The arm ends each half turn of a rotary table by meeting one of two shock absorbers. Heights are from the actuator's base; X runs along the arm from the axis.

It bolts into a notch in the table: 15.6 mm wide, floor at X 19.5, heights 39 to 47, with two M4 threads at height 42, 5 mm either side of the centreline. Each absorber's 2.8 mm hardened rod meets the arm squarely at X 40, 10 mm off the centreline, at height 39.5. The ends can be trimmed by 3 degrees.

It must pass over a fixed ring of radius 23, top at 38.5, and over the body, top at 34. A tool turns with it from height 47 up. At the widest setting it also passes fixed screw heads, 8 mm across, centred 30 mm along and 13.5 mm to the side of the zero line.

Expect 95 N on average over the 5 mm stopping stroke, twice per cycle, for years. 2,000 a year.

Strength is easy here; wear is not. At the root the section is 15.4 x 7.5 mm with two screw holes, and 95 N at about 20 mm gives roughly 10 MPa. The small hard rod, however, strikes the same spot for years. So the arm is milled from 42CrMo4, hardened and nickel plated.

The nose is a 10 mm radius centred at X 40. It presents a rounded face to each rod and stays tangent when the end is trimmed by 3 degrees.

The underside has two levels. Near the table it lies at 39, which clears the ring by 0.5 mm. From X 34 it slopes down to 35.5, so that the nose surrounds the rod's height and still clears the body by 1.5 mm.

The neck is 15.4 mm wide. At 3 degrees over it passes the fixed screw heads by about 0.2 mm.

Two M4 screws run lengthwise from the tip, heads sunk 5 mm. Their counterbores thin to a feather edge at the tip's corners, which carry no load.

The model, in OpenSCAD:

```openscad
// Stop arm.

$fn = 96;
EPS = 0.01;

CLEAR_4 = 4.3;
CBORE_4 = 7.6;
SIDES = [1, -1];
TABLE_T = 8;
TABLE_FACE = 47;
TABLE_Z = TABLE_FACE - TABLE_T;
ARM_ROOT = 19.5;
ARM_TIP = 44.3;
ARM_W = 15.6;
ARM_NOSE_R = 10;
ARM_BLEND = 6;
ARM_EDGE = 0.4;
ARM_TOP = 46.5;
ARM_LOW = 35.5;
ARM_SLOPE = [34, 37.5];
ARM_PLAY = 0.2;
ARM_TIP_R = 0.6;
ARM_SCREW_Y = 5;
ARM_SCREW_Z = 42;
ARM_SINK = 5;
ABSORBER_X = 40;

half = (ARM_W - ARM_PLAY) / 2;

// centre of the blend between the arm's side and its round nose
blend_y = half + ARM_BLEND;
blend_x = ABSORBER_X - sqrt(pow(ARM_NOSE_R + ARM_BLEND, 2) - pow(blend_y, 2));

// A convex plan raised to the arm's height, chamfered at top and bottom.
module chamfered() {
    hull() {
        translate([0, 0, ARM_LOW])
            linear_extrude(ARM_TOP - ARM_LOW)
                offset(delta = -ARM_EDGE) children();
        translate([0, 0, ARM_LOW + ARM_EDGE])
            linear_extrude(ARM_TOP - ARM_LOW - 2 * ARM_EDGE)
                children();
    }
}

module nose_plan() {
    offset(r = ARM_TIP_R) offset(delta = -ARM_TIP_R)
        difference() {
            translate([ABSORBER_X, 0]) circle(ARM_NOSE_R);
            translate([ARM_TIP, -ARM_NOSE_R - 1])
                square([ARM_NOSE_R, 2 * ARM_NOSE_R + 2]);
        }
}

// Round cutter for the blend, flared at both ends for the chamfers.
module blend_cutter() {
    flare = ARM_BLEND + ARM_EDGE + EPS;
    rotate_extrude()
        polygon([
            [0, ARM_LOW - EPS],
            [flare, ARM_LOW - EPS],
            [ARM_BLEND, ARM_LOW + ARM_EDGE],
            [ARM_BLEND, ARM_TOP - ARM_EDGE],
            [flare, ARM_TOP + EPS],
            [0, ARM_TOP + EPS]
        ]);
}

module blends() {
    difference() {
        translate([0, 0, ARM_LOW])
            linear_extrude(ARM_TOP - ARM_LOW)
                polygon([[blend_x, -blend_y], [ABSORBER_X, 0], [blend_x, blend_y]]);
        for (s = SIDES)
            translate([blend_x, s * blend_y, 0]) blend_cutter();
    }
}

module relief() {
    rotate([90, 0, 0])
        linear_extrude(2 * ARM_W, center = true)
            polygon([
                [ARM_ROOT - EPS, ARM_LOW - EPS],
                [ARM_SLOPE[1] + EPS, ARM_LOW - EPS],
                [ARM_SLOPE[0], TABLE_Z],
                [ARM_ROOT - EPS, TABLE_Z]
            ]);
}

module screw_hole() {
    rotate([0, 90, 0]) {
        translate([0, 0, ARM_ROOT - ARM_TIP - 1])
            cylinder(d = CLEAR_4, h = ARM_TIP - ARM_ROOT + 2);
        translate([0, 0, -ARM_SINK])
            cylinder(d = CBORE_4, h = ARM_SINK + 1);
    }
}

module arm() {
    difference() {
        union() {
            chamfered() nose_plan();
            chamfered()
                translate([ARM_ROOT, -half])
                    square([ABSORBER_X - ARM_ROOT, 2 * half]);
            blends();
        }
        relief();  // clears the fixed ring
        for (s = SIDES)
            translate([ARM_TIP, s * ARM_SCREW_Y, ARM_SCREW_Z]) screw_hole();
    }
}

arm();
```
